Front cover for a small laser rangefinder on a sewer crawler. It takes the knocks that the sensor can't and must leave both optical eyes free.

Datum: the middle of the flat front it lies on, which is 53 x 29 with 2.5 mm corners.
- Eyes at x ±10, y 3.5: each 6.3 across and standing 0.6 out of the flat
- Four M2.5 screws at x ±23, y ±11. They pass through the part behind into threads further back, and they hold the whole stack
- The beams spread slightly, and the pipe wall may be up to 2 m away

The sensor is sealed by itself, so the cover needn't be. It is hosed down after each job. 160 a year.

A plate 2.5 mm thick covers the eyes' 0.6 mm with 1.9 to spare, so a scrape along the wall meets the plate first. It also takes a full M2.5 countersink, which leaves no heads to catch.

Each eye has a 6.5 mm hole, 0.1 clear all round, opened by a 1.5 mm chamfer to 9.5 at the front. The chamfer gives the spreading beam room and lets a hose rinse the dirt out.

The outline follows the flat below it, 53 x 29 with the same corners, so there is no ledge. The screw heads are 5.6 across and keep 0.7 mm to the edge.

It is milled from 6061-T6 and anodised. Black suits a plate beside an optical receiver, as it reflects less stray light.

The part in build123d (millimetres):

```python
"""Rangefinder plate."""

import math
from build123d import *

RANGE_SIZE = (53, 29)
RANGE_T = 2.5
RANGE_SCREWS, RANGE_EYES = [(x, y) for x in (-23, 23) for y in (-11, 11)], [(-10, 3.5), (10, 3.5)]
CLEAR = {1.6: 1.8, 2: 2.4, 2.5: 2.9, 3: 3.4, 4: 4.5, 5: 5.5, 6: 6.6, 8: 9}
TOP = Plane.XY
SIDE = Plane.XZ
ADD = Mode.ADD
CUT = Mode.SUBTRACT


def sketch(*points):
    """A closed outline. (x, y) is a corner, (x, y, r) a rounded one, and (x, y, "arc") a point that an arc passes through."""
    path = []
    for k, p in enumerate(points):
        here = Vector(*p[:2])
        if len(p) == 2 or p[2] == "arc":
            path.append((here, len(p) == 3))
            continue
        a, b = ((Vector(*points[(k + way) % len(points)][:2]) - here).normalized() for way in (-1, 1))
        half = math.acos(a.dot(b)) / 2
        reach = p[2] / math.tan(half)
        path += [(here + a * reach, False), (here + (a + b).normalized() * p[2] * (1 / math.sin(half) - 1), True), (here + b * reach, False)]
    edges = []
    for k, (p, on_arc) in enumerate(path):
        before, (after, arc_next) = path[k - 1][0], path[(k + 1) % len(path)]
        if on_arc:
            edges.append(Edge.make_three_point_arc(before, p, after))
        elif not arc_next and (after - p).length > 1e-6:
            edges.append(Edge.make_line(p, after))
    face = Face(Wire(edges))
    return face if face.normal_at().Z > 0 else -face


def box(x0, x1, y0, y1, r=0):
    return sketch(*((x, y, r) if r else (x, y) for x, y in ((x0, y0), (x1, y0), (x1, y1), (x0, y1))))


def slab(on, face, start, end, mode=ADD):
    """Extrudes a sketch between two distances from its plane."""
    extrude(on.offset(start) * face, end - start, on.z_dir, mode=mode)


def spun(*profile):
    return Solid.revolve(SIDE * sketch(*profile), 360, Axis.Z)


def holes(on, spots, *steps, lead=0, clear=0):
    """Holes into the plane: (diameter, depth) of each step; lead chamfers the mouth, and clear opens it that far above the plane."""
    points, depth = [(0, clear), (steps[0][0] / 2 + lead, clear), *([(steps[0][0] / 2 + lead, 0)] if lead and clear else [])], lead
    for k, (d, to) in enumerate(steps):
        points += [(d / 2, -depth)] * bool(k or lead) + [(d / 2, -to)]
        depth = to
    tool = spun(*points, (0, -depth))
    add([on.location * Pos(*p) * tool for p in spots], mode=CUT)


def sunk(on, spots, m, depth, clear=0):
    """Clearance holes with the countersink of ISO 10642."""
    holes(on, spots, (CLEAR[m], depth), lead=(2.24 * m - CLEAR[m]) / 2, clear=clear)


def range_outline():
    return box(-RANGE_SIZE[0] / 2, RANGE_SIZE[0] / 2, -RANGE_SIZE[1] / 2, RANGE_SIZE[1] / 2, 2.5)


with BuildPart() as plate:
    slab(TOP, range_outline(), 0, RANGE_T)
    holes(TOP.offset(RANGE_T), RANGE_EYES, (6.5, RANGE_T), lead=1.5)
    sunk(TOP.offset(RANGE_T), RANGE_SCREWS, 2.5, RANGE_T)

result = plate.part
```
